Lower of two arms on an indicator stand, with a ball joint at one end and an elbow at the other. Distances run along the arm from the point where its axis crosses the elbow bolt's.

- Ball centre at 57 mm.
- Socket: internal M14 x 1 from 41.5 to 50 mm, with a 15.5 mm end face at 41.5. It must seat there firmly, its notches square to the elbow bolt.
- A pressure cup inside the socket starts at 49 mm.
- A 6 mm push rod slides inside the arm, from 3.8 to 49 mm.
- The elbow bolt, 10.95 mm in diameter, slides across the arm.
- A ring with a 90 degree male cone, 13 mm in diameter in the plane 6 mm from the arm's axis, bears on one side.
- Locking pulls the arm with 3,400 N, and the rod presses sideways on its bore with 3,000 N. In use, 20 N acts 141 mm from the ball.
- Light weight matters. Oil and coolant.
- 4,000 a year.

Weight counts here, but the rod also digs sideways into its bore with 3,000 N, so I take 7075-T6 aluminium, black anodised, rather than a soft grade.

The arm is turned from bar. An 18 mm ball forms the hub, cut flat 6 mm from the axis, with an 11 mm cross bore and a 90 degree countersink for the ring's cone. A 6.2 mm bore for the rod runs down the middle.

The shank tapers from 12.7 mm at the socket to 11.5 at the hub. Its thin end has 74 mm² of metal, so locking pulls it to 46 MPa, and the 20 N load adds about 13.

At the far end, a 15.5 mm collar meets the socket's face and fixes its depth. The M14 x 1 thread has a relief behind it and stops at 48.5 mm, half a millimetre short of the cup. The cross bore is placed from the thread's start, so that the notches come out square to it.

The model, in FreeCAD:

```python
"""Lower arm."""

import FreeCAD as App
import Part
from FreeCAD import Vector

EDGE = 0.3


class Lower:
    """The lower arm and its ball joint; heights in the socket are from the ball's centre."""
    length, hub_end_d, socket_end_d = 57, 11.5, 12.7
    top, end_d = 15.5, 15.5
    thread, pitch, arm_end = 14, 1, 8.5


ELBOW_D = 18
ELBOW_FACE = 6
ELBOW_BORE = 11
SEAT_D = 13
ARM_BORE = 6.2
j = Lower

r, end, top = j.thread / 2, j.arm_end - j.length, j.top - j.length
root, collar, shank = r - 0.7 * j.pitch, j.end_d / 2, j.socket_end_d / 2
points = [(0, 0), (0, end), (root, end), (r, end + r - root), (r, top - 1.9 * j.pitch), (root, top - 1.2 * j.pitch), (root, top),
          (collar, top), (collar, top + EDGE), (shank, top + EDGE + collar - shank), (j.hub_end_d / 2, -ELBOW_FACE), (0, 0)]
profile = Part.Face(Part.makePolygon([Vector(x, 0, z) for x, z in points]))
body = profile.revolve(Vector(0, 0, 0), Vector(0, 0, 1), 360)
body = body.fuse(Part.makeSphere(ELBOW_D / 2)).removeSplitter()
neck = min(body.Edges, key=lambda e: e.CenterOfMass.distanceToPoint(Vector(0, 0, -ELBOW_FACE)))
body = body.makeFillet(0.8, [neck])
body = body.cut(Part.makeBox(ELBOW_D, ELBOW_D, ELBOW_D, Vector(ELBOW_FACE, -ELBOW_D / 2, -ELBOW_D / 2)))

# cross bore and friction cone
face_centre = Vector(ELBOW_FACE, 0, 0)
inward = Vector(-1, 0, 0)
body = body.cut(Part.makeCylinder(ELBOW_BORE / 2, ELBOW_D, face_centre, inward))
body = body.cut(Part.makeCone(SEAT_D / 2, 0, SEAT_D / 2, face_centre, inward))

result = body.cut(Part.makeCylinder(ARM_BORE / 2, j.length, Vector(0, 0, -j.length))).removeSplitter()
Part.show(result)
```
